A cover for the greased steering gears at the right end of a mower's front axle. Datum: kingpin axis and the beam's rim; x forward, y outboard, z up (mm).

- Beam rim: x ±35, y -101 to 35, corners 24 outboard and 6 inboard. A foam seal on it is to be squeezed to 1.6.
- Screws: two 3.5 thread-forming from below at x ±19, y -91, heads 3.5 under the rim; one M3 from outboard at x 0, z 10, into a rib 6.4 wide whose end is at y 31.
- Inside: gear plate up to z 23.5, its outboard corners 33.2 from the kingpin axis, gear of radius 26.3 up to z 35, pinion at y -37.5 up to z 39, moving leads up to z 55 between y -57 and 0.
- The tyre swings round the kingpin at 42 distance, up to z 36.
- A fender's lower edge rises from z 71 at (7, 24) to z 85 at (45, -93). The body's rim overhangs the inboard end out to y -92, from z 36 up. The axle rocks 5 degrees about y -203, z 1.
- Rain, hose, sun; 40,000 a year.

Weather and looks ask for ASA, moulded with 2.5 mm walls.

A low base follows the beam's rim, and a narrower housing over gears and leads rises to z 61. That leaves about 4 mm over the leads. The base's outboard corners keep their 24 mm radius, so they stay within 40 mm of the kingpin while the tyre swings past at 42.

At full roll the outboard end rises by about 20 mm, towards the fender. A flat roof would strike it, so the roof slopes down to the front outboard corner and passes just under the edge. The inboard end is chamfered.

Two inner bosses end in 1.6 mm spigots, which set the seal's squeeze, and take the screws from below, where they don't show. There is no room for a boss outboard, so a lug 3.3 mm thick reaches over the beam's rib and takes the M3 screw. Its hole lies across the pull and is drilled afterwards. No spigot stands at this end, so the hole's height sets the seal's squeeze here, with 0.2 mm of play either way.

The part in CadQuery (millimetres):

```python
"""Right steering cover. The origin is the middle of the front axle at ground level, y to the left: the kingpin is at y -203, the beam's rim at z 164."""

import math
import cadquery as cq

SKIN = 2.5
ROOT = 0.8
PILOT = {2.9: 2.3, 3.5: 2.8, 4.2: 3.3, 4.8: 3.8}  # holes for thread-forming screws
CLEAR = {2.9: 3.4, 3.5: 4.0, 4.2: 4.8, 4.8: 5.4, 3: 3.4, 4: 4.5, 5: 5.5, 6: 6.6}
SPIGOT = 1.6
SPIGOT_D = 6.6
KINGPIN_Y = 203
BEAM_HALF = 35
BEAM_END = 238
BEAM_RIM = 164
POD_START = 102
POD_PLAN = (BEAM_HALF, POD_START, BEAM_END)
POD_RADII = (6, 24)
POD_SCREWS, POD_LUG = [(19, 112), (-19, 112)], (234, 237.3)  # the lug's inner and outer face, behind the wheel
POD_END = cq.Plane(
    origin=(0, POD_LUG[1], BEAM_RIM),
    xDir=(1, 0, 0),
    normal=(0, math.cos(math.radians(1)), math.sin(math.radians(1))),
)

# facets, each by three points that run counterclockwise seen from above
ROOF = [
    ((0, 0, 225), (1, 0, 225), (0, 1, 225)),
    ((0, 121, 205), (1, 121, 205), (0, 141, 225)),
    ((-21, 234, 224), (29, 150, 225), (29, 234, 203)),
]
STEP = ((0, 150, 179), (1, 150, 179), (0, 156, 184))

# middles of the long inside corners under the roof
ROOF_CORNERS = [
    (0, 123.2, 203.7),
    (0, 142, 222.5),
    (-26.8, 181.7, 222.5),
    (26.9, 187, 213.4),
    (0, 231.1, 213.2),
]


def tan(degrees):
    return math.tan(math.radians(degrees))


def outline(plan, grow=0, radii=None, z=0):
    """A rectangle (half width, y0, y1) at height z, grown outward; radii are those of the corners at y0 and at y1."""
    half, y0, y1 = plan
    x, y0, y1 = half + grow, y0 - grow, y1 + grow
    sketch = cq.Workplane("XY", origin=(0, 0, z))
    if not radii:
        return sketch.polyline([(-x, y0), (x, y0), (x, y1), (-x, y1)]).close().val()
    a, b = (max(r + grow, 0.5) for r in radii)
    return (
        sketch.moveTo(-x + a, y0)
        .lineTo(x - a, y0)
        .tangentArcPoint((a, a))
        .lineTo(x, y1 - b)
        .tangentArcPoint((-b, b))
        .lineTo(-x + b, y1)
        .tangentArcPoint((-b, -b))
        .lineTo(-x, y0 + a)
        .tangentArcPoint((a, -a))
        .close()
        .val()
    )


def slab(plan, z0, z1, draft, radii=None, grow=0):
    """A rectangle drawn from z0 to z1, narrowing by the draft."""
    far = grow - tan(draft) * (z1 - z0)
    wires = [outline(plan, grow, radii, z0), outline(plan, far, radii, z1)]
    return cq.Workplane(obj=cq.Solid.makeLoft(wires, True))


def pins(d, length, draft):
    """Bosses or holes at the pod's screws, upward from the rim, narrowing by the draft."""
    cone = cq.Solid.makeCone(d / 2, d / 2 - length * tan(draft), length)
    return (
        cq.Workplane("XY", origin=(0, 0, BEAM_RIM))
        .pushPoints(POD_SCREWS)
        .eachpoint(lambda loc: cone.moved(loc))
    )


def carved(body, facets, inset=0):
    """A body trimmed by flat facets, which move in by inset."""
    for facet in facets:
        a, b, c = (cq.Vector(*p) for p in facet)
        normal = (b - a).cross(c - a).normalized()
        plane = cq.Plane(origin=a - normal * inset, normal=normal)
        body = body.intersect(cq.Workplane(plane).rect(600, 600).extrude(-300))
    return body


def steering_body(inset):
    def base(top):
        return slab(POD_PLAN, BEAM_RIM, top - inset, 8, POD_RADII, -inset - 0.5)

    tower = carved(slab((30.3, 120, 234.5), BEAM_RIM, 230, 1, (13, 13), -inset), ROOF, inset)
    tower = tower.intersect(slab(POD_PLAN, BEAM_RIM, 230, 1, POD_RADII, -inset - 3))
    return tower.union(base(179)).union(carved(base(184), [STEP], inset))


def steering_cover_blank():
    room = (
        steering_body(SKIN)
        .union(slab((5, KINGPIN_Y, POD_LUG[0]), BEAM_RIM, 179, 1))
        .cut(pins(7.2, 65, -0.5))
        .cut(slab((5, POD_LUG[0], BEAM_END), BEAM_RIM, 179, -1))
    )
    cover = (
        steering_body(0)
        .union(slab((7.5, KINGPIN_Y, POD_LUG[1]), BEAM_RIM, 181.5, 1))
        .cut(room)
        .cut(cq.Workplane("XY").box(200, 600, BEAM_RIM + SPIGOT, centered=(True, True, False)))
    )

    # the long corners under the roof, and the low ceiling's corners with the walls and screw posts
    corners = [cover.edges(cq.selectors.NearestToPointSelector(p)).val() for p in ROOF_CORNERS]
    corners += (
        cover.edges()
        .filter(lambda e: abs(e.Center().z + SKIN - 179) < 0.1)
        .filter(lambda e: abs(e.Center().x) > 30 or e.Center().y < 115)
        .vals()
    )
    cover = cover.newObject(corners).fillet(ROOT)

    spigots = (
        cq.Workplane("XY", origin=(0, 0, BEAM_RIM))
        .pushPoints(POD_SCREWS)
        .circle(SPIGOT_D / 2)
        .extrude(SPIGOT)
    )
    return cover.union(spigots).cut(pins(PILOT[3.5] + 0.1, 12.5, 0.55))


def make_left_steering_cover():
    hole = (
        cq.Workplane(POD_END)
        .workplane(offset=1)
        .center(0, -10)
        .circle(CLEAR[3] / 2)
        .extrude(-5)
    )
    return steering_cover_blank().cut(hole)


piece = make_left_steering_cover()

result = piece.mirror("XZ")
```
